A red two-piece shoulder cap joins a toy robot's right arm to its torso; this is the front piece. Datum: where the shoulder axis meets the fore-and-aft axis on which the arm spreads. u runs outward, y back, w up the arm.

- The back piece meets it at y 0, with one 2.2 mm tapping screw from behind on the spread axis. Its lip reaches 0.8 mm into this piece, from 0.75 to 1.4 mm under the skin, and round the screw it has a well 4.65 mm wide and 1.2 deep for a spigot.
- The torso ends at u -11.65. Its hub has a 7 mm hexagon from u -11.55 to -9.6, then a 12 mm flange to u -8.2, and must turn the cap.
- The arm's eye is 13.6 mm across and reaches from y -5.7 to 5.7. Its bore is 7.55, and 9.6 beyond y ±3.5, where 7 x 1.5 O-rings lie at y ±4.5.
- Below the eye the arm is 12 wide and 11 deep. It spreads from 0 to 40° outward and must stop at both ends.
- A 90 N pull along the arm is shared by both pieces.
- 100,000 a year.

One screw has to close the cap and also serve as the arm's pivot. Its boss is therefore 7.2 mm thick, runs in the arm's eye and squeezes the O-ring, with a tapered end to lead the ring on. Half the 90 N, about 10.5 mm from the boss's root in the dome, bends it by some 470 N mm. On the 7.5 mm root that is about 11 MPa, and ABS yields near 40.

The piece is a domed half shell in red ABS with 1.5 mm walls. Four ribs round the boss stand 0.15 mm from the eye and keep arm and rings in place. The inner end has half a hexagonal opening for the hub, and two ribs behind it come within 0.05 mm of the flange, so the hub hardly rattles.

The arm leaves through a slot cut as the path of its 12 mm neck over 40°. The slot's two ends are the stops, so no extra piece is needed. A raised panel and a peak on top are styling.

The model, in build123d:

```python
"""Right armour front. Drawn as the left one, with x for u and z for w, then mirrored: in the result u runs toward -x."""

import math
from functools import cache
from build123d import *

WALL = 1.5
RIB = 1.1
SEAM = 0.1  # each half shell stops this short of its parting
DRAFT = 1.5
PIN_DRAFT = 0.6
PLAY = 0.25  # on the diameter of a free pivot
LAP, LIP, REBATE = 0.8, (0.75, 1.4), (0.68, 2)  # the lip of one half shell and the rebate of the other: height; from and to, under the skin
SMALL = (2.2, 6.5, 4.2, 1.75)
CORED = 7.5  # depth of a pilot hole in diameters, where the wall leaves room
SPIGOT = 1.2  # a boss enters the well of the other half
PIVOT_RING, NECK_RING, KNUCKLE_RING = (7, 1.5), (13, 1.5), (3.5, 1.2)
STRETCH = 1.03
PIVOT_D, NECK_D, KNUCKLE_PIN = (round(STRETCH * bore, 1) for bore, _ in (PIVOT_RING, NECK_RING, KNUCKLE_RING))
ARMOUR_ROWS = [(-11.5, -19.8, 14.6, -12, 12, 2.7, 2.7), (-7.5, -18.6, 16.4, -14, 14, 2.7, 2.7), (0, -16, 16, -14.8, 14.8, 2.7, 2.7),
               (7.5, -12, 14.4, -14, 14, 2.7, 2.7), (13.2, -7.5, 11.2, -11, 11, 2.7, 2.7), (15.3, -4.4, 6, -6.5, 6.5, 2.6, 2.6)]
ARMOUR_PEAK = [(-8, 8, 17.2, -8, 8, 2, 3), (3.8, 8, 18.2, -8, 8, 2.4, 3), (8, 8, 14.4, -7, 7, 1.6, 3)]
ARMOUR_PANEL = [(-9.6, 11.7), (-1, 11.8), (7, 9.2), (9.6, 3), (9.2, -4.4), (0, -9), (-9.6, -10)]
SPREAD = 40
HUB_HEX = 7
HUB_STEPS = (-19.4, -15.4, -11.55, -9.6, -8.2)  # along the axis: toothed rim, journal, hexagon, flange
ARM_NECK_ROWS = {side: [(z, -5.5, 5.5, -6, 6, 1.6, 1.6) for z in (-25, top)] for side, top in ((-1, -7), (1, -1))}
EYE_HALF = 5.7
ACROSS = {"x": "yzx", "y": "xzy", "z": "xyz"}
CUT = Mode.SUBTRACT
LAP_MODES = {1: Mode.ADD, -1: CUT}


def tan(degrees):
    return math.tan(math.radians(degrees))


def polar(r, degrees, centre=(0, 0)):
    return centre[0] + r * math.cos(math.radians(degrees)), centre[1] + r * math.sin(math.radians(degrees))


def spot(axes, *values):
    """The point that has these values on the axes named."""
    return Vector(*(values[axes.index(a)] for a in "xyz"))


def box(a0, a1, b0, b1):
    return [(a0, b0), (a1, b0), (a1, b1), (a0, b1)]


def inset(outline, by):
    """An outline with every side moved inward."""
    pairs = list(zip(outline, outline[1:] + outline[:1]))
    turn = math.copysign(1, sum(p[0] * q[1] - q[0] * p[1] for p, q in pairs))
    normals = [Vector(p[1] - q[1], q[0] - p[0]).normalized() * turn for p, q in pairs]
    steps = [(m + n) * (by / (1 + m.dot(n))) for m, n in zip(normals[-1:] + normals, normals)]
    return [(p[0] + s.X, p[1] + s.Y, *p[2:]) for p, s in zip(outline, steps)]


def ring(axis, outline, h, r=0):
    """An outline as a wire at h along the axis. Its corners are rounded by r, or by a point's third value."""
    points = [spot(ACROSS[axis], p[0], p[1], h) for p in outline]
    corners = []
    for before, p, after, given in zip(points[-1:] + points, points, points[1:] + points[:1], outline):
        radius = given[2] if len(given) > 2 else r
        a, b = (before - p).normalized(), (after - p).normalized()
        half = math.acos(a.dot(b)) / 2
        run = radius / math.tan(half)
        corners.append([p + a * run, p + (a + b).normalized() * (radius / math.sin(half) - radius), p + b * run] if radius else [p])
    edges = []
    for corner, following in zip(corners, corners[1:] + corners[:1]):
        edges += [Edge.make_three_point_arc(*corner)] if len(corner) > 1 else []
        edges.append(Edge.make_line(corner[-1], following[0]))
    return Wire(edges)


def slab(axis, outline, *levels, r=0):
    """An outline lofted along an axis through levels (height, inset)."""
    return Solid.make_loft([ring(axis, inset(outline, by), h, r) for h, by in levels], ruled=True)


def pad(axis, outline, h0, h1, draft=0, r=0):
    """An outline extruded from h0 to h1, narrowing by the draft."""
    if draft:
        return slab(axis, outline, (h0, 0), (h1, abs(h1 - h0) * tan(draft)), r=r)
    return Solid.extrude(Face(ring(axis, outline, h0, r)), spot(ACROSS[axis], 0, 0, h1 - h0))


def rod(axis, at, d, h0, h1, draft=0):
    """A cylinder of diameter d at h0 that runs to h1, narrowing by the draft."""
    plane = Plane(spot(ACROSS[axis], *at, h0), z_dir=spot(ACROSS[axis], 0, 0, h1 - h0))
    long = abs(h1 - h0)
    return Solid.make_cone(d / 2, d / 2 - long * tan(draft), long, plane) if draft else Solid.make_cylinder(d / 2, long, plane)


def turned(axis, at, *steps):
    """A solid of revolution through steps (height, diameter)."""
    profile = [(steps[0][0], 0), *steps, (steps[-1][0], 0)]
    face = Face(Wire.make_polygon([spot(ACROSS[axis], at[0] + d / 2, at[1], h) for h, d in profile]))
    return Solid.revolve(face, 360, Axis(spot(ACROSS[axis], *at, 0), spot(ACROSS[axis], 0, 0, 1)))


def flowing(rows):
    """Rows at even steps, on curves that pass through the given ones and never overshoot them."""
    steps = [math.hypot(b[0] - a[0], max(abs(v - u) for u, v in zip(a[1:3], b[1:3]))) for a, b in zip(rows, rows[1:])]
    rates = [[(v - u) / h for u, v in zip(a, b)] for a, b, h in zip(rows, rows[1:], steps)]
    slopes = [rates[0], *([2 * p * q / (p + q) if p * q > 0 else 0 for p, q in zip(a, b)] for a, b in zip(rates, rates[1:])), rates[-1]]
    out, count = [], max(round(sum(steps) / 5), 4)
    for i in range(count + 1):
        s, k = i * sum(steps) / count, 0
        while k < len(steps) - 1 and s > steps[k]:
            s, k = s - steps[k], k + 1
        t, h = s / steps[k], steps[k]
        out.append([(1 + 2 * t) * (1 - t) ** 2 * a + t * (1 - t) ** 2 * h * p + t * t * (3 - 2 * t) * b + t * t * (t - 1) * h * q
                    for a, b, p, q in zip(rows[k], rows[k + 1], slopes[k], slopes[k + 1])])
    return out


def shrunk(grid, wall):
    """A grid of corners (along, across, height) with all its faces moved inward by the wall; the open side runs past the parting."""
    last, wide = len(grid) - 1, len(grid[0]) - 1
    faces = [[(b[j + 1] - a[j]).cross(a[j + 1] - b[j]).normalized() for j in range(wide)] for a, b in zip(grid, grid[1:])]
    out = [[] for _ in grid]
    for i, row in enumerate(grid):
        for j, p in enumerate(row):
            held = [(faces[a][b], -wall, 1) for a in (i - 1, i) for b in (j - 1, j) if 0 <= a < last and 0 <= b < wide]
            end = wall if i == 0 else -wall if i == last else None
            held += [(Vector(1, 0, 0), end, 50)] if end else []
            held += [(Vector(0, 0, 1), 0, 50)] if j in (0, wide) else []
            a, b, c = (sum((n * (k * n.dot(e)) for n, _, k in held), e * 0.03) for e in (Vector(1, 0, 0), Vector(0, 1, 0), Vector(0, 0, 1)))
            want = sum((n * (k * by) for n, by, k in held), Vector())
            step = Vector(want.dot(b.cross(c)), a.dot(want.cross(c)), a.dot(b.cross(want))) / a.dot(b.cross(c))
            out[i].append(Vector(p.X + (end or step.X), p.Y + step.Y, p.Z + step.Z if 0 < j < wide else -0.4 * wall * (wall > 0)))
    return out


def hull(rows, axes, side, wall=0, seam=(0, 0), flow=None, crown=(0, 0), lean=0, smooth=False):
    """Half of a sculpted body, with its draft. axes: along, across and the pull; side: which way along the pull.
    Rows: (along, across from, across to, lowest, highest on the pull, bevel across, bevel on the pull); a smooth body has the fullness
    of its two halves in place of the bevels. Each row is a crease, but for those inside flow (first row, last row).
    wall: the room inside, or if negative a layer on it. seam: the parting's place and slope; crown: sag of bevels and top; lean: of the sides."""
    first, last = flow or (0, 0)
    between = flowing(rows[first:last + 1]) if flow else rows[:1]
    rows = rows[:first] + between + rows[last + 1:]
    runs = [(k, k + 1) for k in range(len(rows) - 1) if not first <= k < first + len(between) - 1] + [(first, first + len(between) - 1)] * bool(flow)
    grid = []
    for s, u0, u1, low, high, a, b in rows:
        top = abs((high if side > 0 else low) - seam[0] - seam[1] * s) - SEAM
        if smooth:
            n, turns = b if side > 0 else a, [polar(1, 180 - 15 * k) for k in range(13)]
            unit = [(c / (r := (abs(c) ** n + abs(t) ** n) ** (1 / n)), t / r) for c, t in turns]
            corners = [((u0 + u1) / 2 + c * ((u1 - u0) / 2 - tan(DRAFT) * top * t), top * t) for c, t in unit]
        else:
            b = min(b, top - 2)
            off = tan(2 * DRAFT) * (top - b) + lean
            corners = [(u0, 0), (u0 + off, top - b), (u0 + off + a, top), (u1 - off - a, top), (u1 - off, top - b), (u1, 0)]
        grid.append([Vector(s, u, h) for u, h in corners])
    grid = shrunk(grid, wall) if wall else grid
    middle, half = (rows[0][0] + rows[-1][0]) / 2, (rows[-1][0] - rows[0][0]) / 2

    def placed(p):
        s = p.X + (middle - p.X) / half * tan(DRAFT) * p.Z
        return spot(axes, s, p.Y, seam[0] + seam[1] * s + side * (SEAM + p.Z))

    def section(row):
        if smooth:
            ways = [placed(p + Vector(0, way * tan(DRAFT), 1) * (q - p).length) - placed(p) for p, q, way in ((row[0], row[1], 1), (row[-1], row[-2], -1))]
            return Wire([Edge.make_spline([placed(p) for p in row], [ways[0], -ways[1]], parameters=list(range(len(row))), scale=False)])
        pulls = [(p + q) / 2 + Vector(0, p.Z - q.Z, q.Y - p.Y) * 2 * sag for p, q, sag in zip(row[1:], row[2:], (crown[0], crown[1], crown[0]))]
        sides = [Vector((p.X + q.X) / 2, p.Y + way * tan(2 * DRAFT) * (q.Z - p.Z) / 2, (p.Z + q.Z) / 2) for p, q, way in ((row[0], row[1], 1), (row[5], row[4], -1))]
        return Wire([Edge.make_bezier(placed(p), placed(m), placed(q)) for p, m, q in zip(row, [sides[0], *pulls, sides[1]], row[1:])])

    wires = [section(row) for row in grid]
    faces = [face for a, b in runs for face in Shell.make_loft(wires[a:b + 1], ruled=b == a + 1).faces()]
    chords = [Edge.make_line(placed(row[0]), placed(row[-1])) for row in (grid[0], grid[-1])]
    base = Plane(placed(grid[0][0]), z_dir=spot(axes, -seam[1], 0, 1))
    rim = [edge for face in faces for edge in face.edges() if abs(base.to_local_coords(edge @ 0.5).Z) < 1e-3]
    faces += [Face(Wire([*wires[0].edges(), chords[0]])), Face(Wire([*wires[-1].edges(), chords[1]])), Face(Wire(rim + chords))]
    return Solid(Shell(faces))


def lap(body, axis, side, seam=(0, 0), gaps=(), stouter=0):
    """The lip that stands on the rim of the half on the side 1, or the rebate that takes it in the other.
    body(wall): the room inside the first half; gaps: where the lip is left off; stouter: by how much both reach further out."""
    way = spot(ACROSS[axis], 0, 0, 1)
    parting = Face.make_rect(400, 400, Plane(way * seam[0], z_dir=spot(ACROSS[axis], 0, -seam[1], 1)))
    start, end = LIP if side > 0 else REBATE
    outer, inner = (max((parting & body(wall)).faces(), key=lambda face: face.area).outer_wire() for wall in (start - stouter, end))
    band = Solid.extrude(Face(outer, [inner]).moved(Pos(way * 0.4)), way * -(0.4 + LAP + 0.05 * (side < 0)))
    return (band.cut(*gaps) if gaps and side > 0 else band).solids()


def pilot(axis, at, screw, h0, h1):
    """The hole in which a tapping screw cuts its thread."""
    return rod(axis, at, screw[3] + 0.1, h0, h1, PIN_DRAFT)


def screwed(axis, spots, screw, way, side, seam=(0, 0), pivot=None):
    """Bosses, spigots and holes for one of two half shells that screws join. Their heads lie in wells on the side way.
    pivot: a shape that takes the place of the first boss."""
    d, length, head, bore = screw
    bosses, spigots, holes = [], [], []
    for at in spots:
        level = seam[0] + seam[1] * at[1]
        face, seat = level + way * SPIGOT, level + way * (SPIGOT + WALL)
        boss = pivot if pivot and not bosses else rod(axis, at, head + 2.9 if side == way else 2 * d + 0.6, level - 2 * side, level + 40 * side, -PIN_DRAFT)
        if side == way:
            holes.append(turned(axis, at, (level - way, 2 * d + PLAY + 0.1), (face, 2 * d + PLAY), (face, d + PLAY), (seat, d + PLAY), (seat, head + 0.5), (seat + 40 * way, head + 1.4)))
        else:
            boss -= pilot(axis, at, screw, face + way, face - way * CORED * bore)
            spigots.append(turned(axis, at, (level - way, 2 * d + 0.1), (face - 0.3 * way, 2 * d), (face, 2 * d - 0.6)))
            holes.append(pilot(axis, at, screw, face + way, seat - way * (length + 0.8)))
        bosses.append(boss)
    return bosses, spigots, holes


def hexagon(flats):
    return [polar(flats / math.sqrt(3), 30 + 60 * k) for k in range(6)]


def pivot_boss(axis, at, side):
    """A screw boss on which an eye turns, with a lead-in for the O-ring."""
    return turned(axis, at, (-0.3 * side, PIVOT_D - 1.2), (0.55 * side, PIVOT_D), (25 * side, PIVOT_D + 0.55))


def armour_half(side):
    skin = lambda wall: hull(ARMOUR_ROWS, "xzy", side, wall, flow=(0, 5), smooth=True)
    half, cheek = ARM_NECK_ROWS[1][0][4] + 0.05, ARM_NECK_ROWS[1][0][2] + 0.25
    bosses, spigots, holes = screwed("y", [(0, 0)], SMALL, 1, side, pivot=pivot_boss("y", (0, 0), side))
    # Four ribs keep the arm's eye and its rings in place; two more nip the hub's flange
    bosses += [pad("y", box(PIVOT_D / 2 - 0.4, 5.4, -RIB / 2, RIB / 2), side * (EYE_HALF + 0.15), side * 20, -PIN_DRAFT).rotate(Axis.Y, turn) for turn in range(0, 360, 90)]
    bosses += [pad("y", box(-11, HUB_STEPS[3] - 0.05, z - RIB / 2, z + RIB / 2), -side * 0.8, side * 20, -0.5) for z in (-5.2, 5.2)]
    slot = [(-half, 0), (-half, -25), polar(25, SPREAD - 90, polar(half, SPREAD)), polar(half, SPREAD)]  # its two ends stop the arm
    holes += [pad("y", slot, -side * 0.5, side * cheek, 0.6) - rod("y", (0, 0), PIVOT_D + 4.4, -side, side * 9), pad("x", hexagon(HUB_HEX + 0.05), -13, -9)]
    with BuildPart() as room:
        add(skin(WALL))
        add(bosses, mode=CUT)
    with BuildPart() as armour:
        add([skin(0), hull(ARMOUR_PEAK, "xzy", side), skin(-0.7) & pad("y", ARMOUR_PANEL, side * 8.5, side * 20, 2, r=1.5)])
        add(lap(lambda wall: hull(ARMOUR_ROWS, "xzy", 1, wall, flow=(0, 5), smooth=True), "y", side, gaps=[pad("y", box(-13, -9, -7, 7), -2, 2), pad("y", inset(slot, -0.5), -2, 2)]), mode=LAP_MODES[side])
        add(room.part, mode=CUT)
        add(holes, mode=CUT)
        if spigots:
            add(spigots[0] - holes[0])
    return armour.part


@cache
def make_left_armour_front():
    return armour_half(-1)


piece = make_left_armour_front()

with BuildPart() as other:
    add(mirror(piece, about=Plane.YZ, mode=Mode.PRIVATE))

result = other.part
```
